Design the middle housing of a servo motor, which grips the stator and leads off 67 W of its heat at up to 90 °C. From the front joint face, the stator, 62.05 mm across and notched for a 3 mm radial pin at 30 mm, 15° off straight down towards +x, lies from 5 to 55 mm; its connections, 58 mm across, reach 64 mm, a 50 mm brake begins at 66 mm, and the rear joint is at 82 mm. The front shield enters with a 61.96 mm spigot 4.5 mm long, the drive housing offers a 62 mm bore 5 mm deep, four M4 tie screws pass at x ±30.5, z ±16.5 from the axis, and a 3 mm dowel clocks each joint at x 16.5, z -30.5; M5 screws in front, at x and z ±26.5, need a key from behind. A 2 mm rivet of the rating plate enters the +x side at 78 mm, z -11. It reacts 5 N m, is hosed down, and is needed 3,000 times a year.

Heat and grip both want aluminium tight round the stator. A356 poured in a steel die gives the stepped outside with 0.5° of draft, and turning gives the 62 mm bore. The stator is shrunk in with 0.05 mm of interference, against a shoulder 0.9 mm high at 55 mm.

At 90 °C the aluminium outgrows the steel by 11e-6 x 62 x 70 = 0.048 mm, so almost no grip is left. A 3 mm hole through the wall therefore takes a pin, which carries the 5 N m. The hole would let water in along the stator's notch, so stator and pin are set in retaining compound, which seals it.

The corners are stepped to 22 mm from the axis for the M5 heads and key, up to 71 mm back. A 4.3 mm fillet in each step keeps 1.9 mm of wall between step and bore; a sharp corner would leave 0.1 mm. The rear spigot carries an O-ring groove, and the front bore has a lead-in for the shield's O-ring.

The model, in build123d:

```python
"""Stator housing. Its origin is on the axis at the front joint face, with y to the rear and z up.

Stations (_Y) count from the motor's flange face, 23 mm in front of that joint.
"""

from functools import cache
from math import cos, radians, sin, tan
from build123d import *

FRAME = 70
HALF = FRAME / 2
STOCK = 1  # on the poured castings' faces that are machined
LEAD_IN = 0.5
CLEARANCE = {2.5: 2.7, 3: 3.4, 4: 4.5, 5: 5.5}
TIE_X = 30.5
TIE_Z = 16.5
STEP_FILLET = 4.3
BORE_R = 31
SPIGOT_R = 30.98
SPIGOT_LONG = 4.5
CLOCK_AT = (TIE_Z, -TIE_X)  # the dowel that clocks each spigot
GROOVE_DEEP = 1.2
GROOVE_WIDE = 2
GROOVE_FROM = 1.2
GROOVE_R = BORE_R - GROOVE_DEEP
BODY_Y, BODY_DRAFT, BODY_CORNER, BODY_STEP, STEP_END_Y = 23, 0.5, 4.5, 22, 94
BODY_ROOM_R, BODY_ROOM_Y, BODY_MOUTH_R = 30.1, 87, 28.6
PIN_Y = 53
PIN_ANGLE = 75
DRIVE_Y = 105
DOWEL_D = 3
DOWEL_SLIP = 3.1
DOWEL_LONG = 8
DOWEL_DEEP = 3.5
PLATE_Y = 56
PLATE_Z = -11
RIVET_SPAN = 90
RIVET_D = 2
RIVET_HOLE = 4.2
SHEET = 0.5
SHEETS = 100
STACK_Y = 28
STACK = SHEET * SHEETS
STACK_END_Y = STACK_Y + STACK
SIGNS = [(a, b) for a in (-1, 1) for b in (-1, 1)]
TIES = [(a * TIE_X, b * TIE_Z) for a, b in SIGNS]
RIVETS_Y = [PLATE_Y + s * RIVET_SPAN / 2 for s in (-1, 1)]
DOWN = (Align.CENTER, Align.CENTER, Align.MAX)


def slope(degrees):
    return tan(radians(degrees))


def turned(x, y, degrees):
    a = radians(degrees)
    return x * cos(a) - y * sin(a), x * sin(a) + y * cos(a)


def outward(degrees):
    """The way from the axis at one of the stator's angles."""
    x, y = turned(1, 0, degrees)
    return [x, 0, -y]


def across(station, zero, way=1):
    """The plane across the axis at a station, on a piece whose origin is at station zero; it faces back (1) or forward (-1)."""
    return Plane((0, station - zero, 0), x_dir=(-way, 0, 0), z_dir=(0, way, 0))


def level(z, zero):
    """The level plane at a height, with x across and y as the station."""
    return Plane((0, -zero, z))


def both(half):
    """A whole outline from its right half."""
    return half + [(-x, *rest) for x, *rest in reversed(half)]


def outline(plane, corners, grow=0):
    """A sketch through corners (x, y) or (x, y, radius), grown all round."""
    with BuildSketch(plane) as sketch:
        Polygon(*[c[:2] for c in corners], align=None)
        for x, y, *radius in corners:
            if radius:
                fillet(sketch.vertices().sort_by_distance((x, y, 0))[0], radius[0])
        if grow:
            offset(amount=grow)
    return sketch.sketch


def discs(plane, places, diameter):
    with BuildSketch(plane) as sketch:
        with Locations(*places):
            Circle(diameter / 2)
    return sketch.sketch


def square_section(half, corner):
    return both([(half - corner, -half, 1), (half, corner - half, 1), (half, half - corner, 1), (half - corner, half, 1)])


def body_half(station):
    """Half the stator housing's width, which grows to the rear with its draft."""
    return HALF - (DRIVE_Y - station) * slope(BODY_DRAFT)


def groove_section(root_y):
    """A spigot's outside from its root, with the O-ring's groove and a lead-in."""
    start, end = root_y + GROOVE_FROM, root_y + SPIGOT_LONG
    return [(SPIGOT_R, root_y), (SPIGOT_R, start), (GROOVE_R, start), (GROOVE_R, start + GROOVE_WIDE), (SPIGOT_R, start + GROOVE_WIDE),
            (SPIGOT_R, end - LEAD_IN), (SPIGOT_R - LEAD_IN, end)]


def bore_mouth(station):
    """A spigot's bore at its mouth, with the lead-in for the O-ring."""
    return [(BORE_R + LEAD_IN, station), (BORE_R, station + LEAD_IN)]


@cache
def corner_step():
    """The step along one corner of the stator housing, which leaves room for a mounting screw and its key."""
    with BuildPart() as step:
        with BuildSketch(across(BODY_Y - 1, BODY_Y)):
            Rectangle(HALF, HALF)
        extrude(amount=STEP_END_Y - BODY_Y + 1, taper=BODY_DRAFT)
        fillet(step.edges().sort_by(Axis.Y)[4:], STEP_FILLET)
    return step.part


@cache
def stator_housing_casting():
    zero, front, joint, end = BODY_Y, BODY_Y - STOCK, DRIVE_Y + STOCK, DRIVE_Y + SPIGOT_LONG + STOCK
    with BuildPart() as casting:
        extrude(outline(across(joint, zero, -1), square_section(body_half(joint), BODY_CORNER)), joint - front, taper=BODY_DRAFT)
        with Locations(*[(a * (BODY_STEP + HALF / 2), 0, b * (BODY_STEP + HALF / 2)) for a, b in SIGNS]):
            add(corner_step(), mode=Mode.SUBTRACT)
        extrude(discs(across(joint, zero), [(0, 0)], 2 * (BORE_R + STOCK + 0.25)), end - joint, taper=3)
        revolve(outline(level(0, zero), [(0, front), (BORE_R - STOCK, front), (BODY_MOUTH_R, end), (0, end)]), Axis.Y, mode=Mode.SUBTRACT)
    return casting.part


zero, end = BODY_Y, DRIVE_Y + SPIGOT_LONG
with BuildPart() as housing:
    add(stator_housing_casting())
    revolve(outline(level(0, zero), [(0, zero - 2), (FRAME, zero - 2), (FRAME, zero), *bore_mouth(zero), (BORE_R, STACK_END_Y),
                                     (BODY_ROOM_R, STACK_END_Y), (BODY_ROOM_R, BODY_ROOM_Y), (0, BODY_ROOM_Y)]), Axis.Y, mode=Mode.SUBTRACT)
    revolve(outline(level(0, zero), [(FRAME, DRIVE_Y), *groove_section(DRIVE_Y), (0, end), (0, end + 2), (FRAME, end + 2)]), Axis.Y, mode=Mode.SUBTRACT)
    extrude(discs(across(zero, zero), TIES, CLEARANCE[4]), DRIVE_Y - zero, mode=Mode.SUBTRACT)
    extrude(discs(across(zero, zero, -1), [CLOCK_AT], DOWEL_SLIP), DOWEL_DEEP - DOWEL_LONG - 0.5, mode=Mode.SUBTRACT)
    extrude(discs(across(DRIVE_Y, zero, -1), [CLOCK_AT], DOWEL_D), DOWEL_DEEP, mode=Mode.SUBTRACT)
    extrude(discs(Plane((0, PIN_Y - zero, 0), z_dir=outward(PIN_ANGLE)), [(0, 0)], DOWEL_D), FRAME, mode=Mode.SUBTRACT)
    with Locations(Plane((HALF, RIVETS_Y[1] - zero, PLATE_Z), z_dir=(1, 0, 0))):
        Cylinder(RIVET_D / 2, RIVET_HOLE, align=DOWN, mode=Mode.SUBTRACT)

result = housing.part
```
